Four of these hold up the floating outer shell of a garden robot, about 1.6 kg in all, and let it shift when it bumps into something. Each stands in a plate 2.5 mm thick with a 12 mm hole and 8 mm of free depth below; 24 mm above the plate's top the shell rests on it by a 17 mm boss, whose blind hole is 12.2 mm wide with a bevelled mouth. The shell moves 6 mm to either side of centre, must come back by itself, and is lowered on blind over all four at once. Sun, rain and frost reach the parts, and 120,000 are needed a year.

A rubber column is support, guide and return spring in one piece. EPDM stands weather and ozone.

The waist is 10 mm thick so that it gives way sideways. The shell's weight puts only 4 N on it, or 0.05 MPa. Flanges of 19 mm at both ends spread the load on the plate and under the boss. The sideways stiffness has to be tested.

Below the plate a 15 mm head holds the post in its 12 mm hole. It is coned down to 10 mm, so it can be pushed through by hand, and at 5 mm high it stays 3 mm clear of the floor. The upper end is a 12 mm spigot, 10 mm long and coned to 7 mm, which finds the shell's hole while nobody can see it. It isn't fastened there, so the shell lifts off freely.

The mould parts along the axis, which frees the waist and both flanges.

CAD program (CadQuery, mm):

```python
"""Shell post. A rubber post: its head snaps through a socket on the chassis, and its coned spigot finds a cup in the shell."""

import cadquery as cq

POST_FREE = 24
POST_D = 10
POST_SHOULDER_D = 19
POST_NECK_D = 12
POST_HEAD_D = 15
POST_HEAD_H = 5
POST_SPIGOT_L = 10
SOCKET_T = 2.5

r, neck, shoulder, head, top = POST_D / 2, POST_NECK_D / 2, POST_SHOULDER_D / 2, POST_HEAD_D / 2, POST_FREE + POST_SPIGOT_L
post = (
    cq.Workplane("XZ")
    .polyline([
        (0, -SOCKET_T - POST_HEAD_H), (r, -SOCKET_T - POST_HEAD_H), (head, -SOCKET_T - 1), (head, -SOCKET_T),
        (neck, -SOCKET_T), (neck, 0), (shoulder, 0), (shoulder, 2), (r, 6),
        (r, POST_FREE - 6), (shoulder, POST_FREE - 2), (shoulder, POST_FREE), (neck, POST_FREE),
        (neck, top - 5), (neck - 2.5, top), (0, top),
    ])
    .close()
    .revolve(360, (0, 0), (0, 1))
)

result = post
```
